Two of these run along the inside of the drone's fuselage, one per side, where upper and lower skin meet. Each backs the joint and ties the frames together.

Datum: y aft from the aircraft's origin, x from the centre line, height from the seam.

- Seam strip, 24 high and 0.5 thick, from y = -652 to 702. Its inner face lies at x = 72 (y -652), 95 (-550), 107 (-400), 110 (-230), 108 (-50), 102 (150), 92 (330), 75 (520) and 47 (702), on a smooth curve.
- Seven frames at y = -644, -478, -228, -51, 216, 420 and 592.5, with slots 3.3 high and 12.1 deep at seam height.
- A shelf lies on top from y = 240 to 300.
- Load: 25 N sideways from the tail, 710 behind the frame at -51.

Dry interior, some damp. 80 a year.

The strip's curve changes by more than 60 over the length, so a straight batten would have to be bent and would pull on the fresh glue. I cut the curve from flat plywood with the laser instead: the piece lies in its shape without force, and one outline serves both sides turned over.

It is 3 thick and 12 wide throughout, to fill the frames' slots with a small glue gap. Its outer edge follows the strip from end to end, 1,354 in all, and gives the thin joint something firm to be pressed against.

Sideways bending at the frame is 25 × 710 = 17.8 N m. The two longerons stand about 203 apart there, so each takes 87 N, or 87 / 36 = 2.4 MPa, even if the skins take none of the bending. They still have to carry the 25 N of shear and, through the glued strip, keep the longeron straight: loose over the 267 between the frames at -51 and 216, with plywood of 10,000 MPa, it would buckle up or down at π² × 10,000 × 27 / 267² = 37 N. So the glue along the strip must be unbroken. Varnish seals the plywood against damp.

CAD program (build123d, mm):

```python
"""Longeron. Backs the seam strip."""

import math
from bisect import bisect
from build123d import *

PLY = 3
BOND = 0.15  # glue line inside a skin
NOSE_Y, CAP_Y, END_Y = -756, -700, 752
HULL_WALL = 1.3
HULL_ROWS = [  # y, half width, height, depth, fullness above and below
    (NOSE_Y, 0, 0, 0, 2, 2.6), (-740, 30, 9, 32, 2, 2.6), (CAP_Y, 56, 19, 50, 2, 2.6), (-650, 75, 33, 58, 2, 2.6), (-550, 97, 61, 68, 2.2, 2.6),
    (-400, 109, 88, 79, 2.6, 2.6), (-230, 112, 97, 84, 2.8, 2.6), (-50, 110, 92, 84, 2.5, 2.6), (150, 104, 78, 77, 2.2, 2.5),
    (330, 94, 65, 65, 2.1, 2.4), (520, 77, 55, 49, 2.1, 2.3), (680, 54, 47, 31, 2.1, 2.1), (END_Y, 39, 43, 22, 2.2, 2)]
HULL_LEAN = {1: 0.12, -1: 0.07}  # the sides lean in from the chine: its crease, and the draft
LONGERON_W = 12
SEAM_FRONT_Y = -652
SEAM_REAR_Y = 702
STRIP_T = 0.5


def fair(rows):
    """The smooth curve through a table: a function from its first column to the others."""
    at, *columns = zip(*rows)
    steps = [b - a for a, b in zip(at, at[1:])]
    bends = [[0] * len(at) for _ in columns]
    for v, m in zip(columns, bends):
        for k in [*range(1, len(at) - 1)] * 40:
            kink = (v[k + 1] - v[k]) / steps[k] - (v[k] - v[k - 1]) / steps[k - 1]
            m[k] = (6 * kink - steps[k - 1] * m[k - 1] - steps[k] * m[k + 1]) / (2 * (steps[k - 1] + steps[k]))

    def curve(t):
        k = min(max(bisect(at, t) - 1, 0), len(steps) - 1)
        b = (t - at[k]) / steps[k]
        a = 1 - b
        return [a * v[k] + b * v[k + 1] + ((a ** 3 - a) * m[k] + (b ** 3 - b) * m[k + 1]) * steps[k] ** 2 / 6 for v, m in zip(columns, bends)]
    return curve


def spread(first, last, count):
    return [first + (last - first) * k / count for k in range(count + 1)]


def halve(low, high, too_far):
    """Where too_far turns true between low and high."""
    for _ in range(30):
        low, high = (low, (low + high) / 2) if too_far((low + high) / 2) else ((low + high) / 2, high)
    return low


def curve(points):
    return Edge.make_spline([Vector(p) for p in points], parameters=list(range(len(points))))


def closed(*runs):
    """A wire of curves through each run of points, with straight lines from one run to the next."""
    edges = [curve(run) for run in runs if len(run) > 1]
    edges += [Edge.make_line(a[-1], b[0]) for a, b in zip(runs, [*runs[1:], runs[0]]) if math.dist(a[-1], b[0]) > 1e-6]
    return Wire(edges)


hull_size = fair([(math.sqrt(y - NOSE_Y), *sizes) for y, *sizes in HULL_ROWS])


def hull_surface(y, turn, side):
    width, height, depth, above, below = hull_size(math.sqrt(y - NOSE_Y))
    high, n = (height, above) if side > 0 else (depth, below)
    c, s = math.cos(turn), math.sin(turn)
    r = (abs(c) ** n + abs(s) ** n) ** (-1 / n)
    return (width - HULL_LEAN[side] * min(high, width) * r * s) * r * c, side * high * r * s


def hull_point(y, turn, side, inset=0):
    """On the upper (side 1) or lower (-1) shell, turn radians from the port chine, inset under its surface."""
    x, z = hull_surface(y, turn, side)
    if not inset:
        return x, y, z
    (x1, z1), (x2, z2) = hull_surface(y, turn + 1e-4, side), hull_surface(y + 0.01, turn, side)
    run = math.hypot(x1 - x, z1 - z)
    nx, nz = side * (z1 - z) / run, side * (x - x1) / run
    step = inset * math.hypot(1, ((x2 - x) * nx + (z2 - z) * nz) / 0.01)
    return (x - step / nx, y, 0) if abs(z) < 1e-9 else (x - step * nx, y, z - step * nz)


def hull_width(y, z, inset=0):
    side = 1 if z >= 0 else -1
    return hull_point(y, halve(0, math.pi / 2, lambda a: abs(hull_point(y, a, side, inset)[2]) > abs(z)), side, inset)[0]


def hull_stations(front, rear):
    """Sections stand closer together toward the nose, where the hull turns faster."""
    return [NOSE_Y + q ** 1.5 for q in spread((front - NOSE_Y) ** (2 / 3), (rear - NOSE_Y) ** (2 / 3), max(round((rear - front) / 36), 5))]


INSIDE = HULL_WALL + BOND
IN_STRIP = INSIDE + STRIP_T + BOND


def longeron_edge(y):
    return hull_width(y, PLY / 2, IN_STRIP)


edge = [(longeron_edge(y), y) for y in hull_stations(SEAM_FRONT_Y, SEAM_REAR_Y)]
with BuildPart() as longeron:
    with BuildSketch():
        add(Face(closed(edge, [(x - LONGERON_W, y) for x, y in edge[::-1]])))
    extrude(amount=PLY / 2, both=True)

result = longeron.part
```
